A breaker's 230 V control circuits reach its cradle through upright brass blades. Four blocks, side by side on a steel rail, have room for them. Sizes count from the line of blades, at the block's middle and the rail's top.

- Rail: from 19.5 mm ahead to 25.5 mm behind. A slot 15 mm wide and 262 mm long under the line passes the blades' tails. Under the two outer blocks it ends 20 mm outward from the middle, so the three outermost places there stay empty. Holes of 1.7 mm lie 13.5 mm ahead, 30.5 mm to each side.
- Blades: up to 13, 5 mm apart, 10 x 0.8 mm. Their shoulders sit 14 mm up. Below is a neck 7 mm wide and 2.5 mm high, then ears that are spread after insertion.
- Plugs push down on the blades and pull up.
- Blocks repeat every 74 mm.
- Front cover: its roof ends 28.5 mm ahead, 8 mm up. Behind that its side walls run on for 10 mm, 3.6 mm high.
- The material must insulate and not spread a fire.
- 16,000 a year.

Thirteen blades at 5 mm pitch need narrow, accurate slots in an insulator, which is a job for injection moulding. Glass-filled polyamide is stiff enough to take the push and pull of the plugs. It must be a flame-retardant grade, UL 94 V-0, as the plain one burns on.

- A floor 2.5 mm thick holds the blades. Each passes a slot of 7.2 x 1 mm: its shoulders rest on top, and its ears are spread underneath. So the floor takes the force both ways.
- Above the floor every blade stands in a way 2.8 mm wide. The partitions left between the ways are 2.2 mm thick and 6 mm high.
- The block is 73.6 mm wide, which leaves 0.4 mm to the next.
- A lip in front runs 4 mm above the rail, over the cover's side walls, and ends 0.3 mm behind its roof. Cover and blocks so close the top together.
- The underside is hollow, which keeps the walls thin. Two 7 mm bosses remain for the screws into the rail.

The model, in build123d:

```python
"""Terminal block.

x runs backward and z up. The line of blades is at x = 111.5, the block's middle at y = 0 and the rail's top at z = 396.
"""

import math
from functools import cache
from build123d import *

SIDES = (-1, 1)  # right, left
DRAFT = 0.5
PLAY = 0.1  # on each side of a blade's neck in its slot
BAND_X = (83, 93)
BAND_TOP = 404
RAIL_X = (92, 137)
RAIL_TOP = 396
BLOCK_PITCH, WAYS, WAY_PITCH, WAY_FLOOR = 74, 13, 5, (407.5, 410)
BLOCK_SCREW = (98, 30.5, 404.5)
WAY_Y = [(k - (WAYS - 1) / 2) * WAY_PITCH for k in range(WAYS)]
BLADE_X = 111.5
BLADE_T = 0.8
BLADE_NECK = 7


def about(middle, size):
    return middle - size / 2, middle + size / 2


CUT = Mode.SUBTRACT
X, Y, Z = Vector(1, 0, 0), Vector(0, 1, 0), Vector(0, 0, 1)


def outline(*corners, r=0):
    """A polygon through (u, v) or (u, v, radius) corners; r rounds those that name no radius."""
    face = Face(Wire.make_polygon([c[:2] for c in corners]))
    for c in corners:
        if radius := (c[2] if len(c) > 2 else r):
            face = face.fillet_2d(radius, [face.vertices().sort_by_distance((*c[:2], 0))[0]])
    return face


def drawn(face, way, draft):
    """A face extruded along a vector, with draft on its walls."""
    solid = Solid.extrude(face, way)
    walls = [wall for wall in solid.faces() if abs(wall.normal_at().dot(way)) < 1e-4]
    return solid.draft(walls, Plane(face.center(), z_dir=way), draft) if draft else solid


def block(x, y, z, pull="z", draft=0.0, r=0.0, mode=Mode.ADD):
    """A block between pairs of coordinates. Along pull it tapers from the first to the second; r rounds the edges that run that way."""
    spans, k = (x, y, z), "xyz".index(pull)
    way = (X, Y, Z)[k] * (spans[k][1] - spans[k][0])
    root = Plane([s[0] if i == k else sum(s) / 2 for i, s in enumerate(spans)], x_dir=(X, Y, Z)[k - 2], z_dir=way)
    face = Face.make_rect(*(abs(s[1] - s[0]) for s in (spans[k - 2], spans[k - 1])))
    face = root * (face.fillet_2d(r, face.vertices()) if r else face)
    add(drawn(face, way, draft), mode=mode)


def rods(d, axis, span, *centres, draft=0.0, mode=Mode.ADD):
    """Round bosses or holes along an axis; centres give the two other coordinates. They taper from the span's first end."""
    k, length = "xyz".index(axis), abs(span[1] - span[0])
    roots = [Plane((*c[:k], span[0], *c[k:]), z_dir=(X, Y, Z)[k] * (span[1] - span[0])) for c in centres]
    tip = d / 2 - length * math.tan(math.radians(draft))
    add([Solid.make_cone(d / 2, tip, length, p) if draft else Solid.make_cylinder(d / 2, length, p) for p in roots], mode=mode)


def prism(face, axis, span, mode=Mode.ADD, draft=0.0):
    """An outline in the two other coordinates, extruded along the axis. It tapers from the span's first end."""
    k = "xyz".index(axis)
    plane = (Plane.YZ.offset(span[0]), Plane.XZ.offset(-span[0]), Plane.XY.offset(span[0]))[k]
    add(drawn(plane * face, (X, Y, Z)[k] * (span[1] - span[0]), draft), mode=mode)


@cache
def make_terminal_block():
    front, half = BAND_X[0] + 0.3, BLOCK_PITCH / 2 - 0.2
    screws = [(BLOCK_SCREW[0], s * BLOCK_SCREW[1]) for s in SIDES]
    with BuildPart() as body:
        prism(outline((front, RAIL_TOP + 4), (93.5, RAIL_TOP + 4), (93.6, RAIL_TOP), (RAIL_X[1], RAIL_TOP), (RAIL_X[1] - 0.3, 412), (126, 412.5), (124, 416), (104.5, 416, 1), (104, 408), (front + 0.1, BAND_TOP + 0.5)), "y", (-half, half))
        block((0, 200), (-half, half), (RAIL_TOP, 417), "z", DRAFT, mode=Mode.INTERSECT)
        for y in (-26.8, -8.9, 8.9, 26.8):
            block((85, 94), about(y, 16.5), (RAIL_TOP, 403.2), "z", 1, mode=CUT)
            block((92, 104.5), about(y, 16.5), (RAIL_TOP, 404.6), "z", 1, mode=CUT)
        rods(7, "z", (405, RAIL_TOP), *screws, draft=1)
        for s in SIDES:
            for x, top in (((106, 123), 413.5), ((124.5, RAIL_X[1] - 2), WAY_FLOOR[1])):
                block(x, about(s * 34.3, 2.7), (RAIL_TOP, top), "z", DRAFT, mode=CUT)
        with Locations(*[(0, y, 0) for y in WAY_Y]):
            block((102, RAIL_X[1] + 1), about(0, 2.8), (416, WAY_FLOOR[1]), "z", 1, mode=CUT)
            block((106, RAIL_X[1] - 2), about(0, 3.6), (RAIL_TOP, WAY_FLOOR[0]), "z", DRAFT, mode=CUT)
            block(about(BLADE_X, BLADE_NECK + 2 * PLAY), about(0, BLADE_T + 0.2), WAY_FLOOR, mode=CUT)
        rods(4.6, "z", (410, BLOCK_SCREW[2]), *screws, draft=1, mode=CUT)
        rods(2.6, "z", (RAIL_TOP, BLOCK_SCREW[2]), *screws, draft=DRAFT, mode=CUT)
    return body.part


result = make_terminal_block()
```
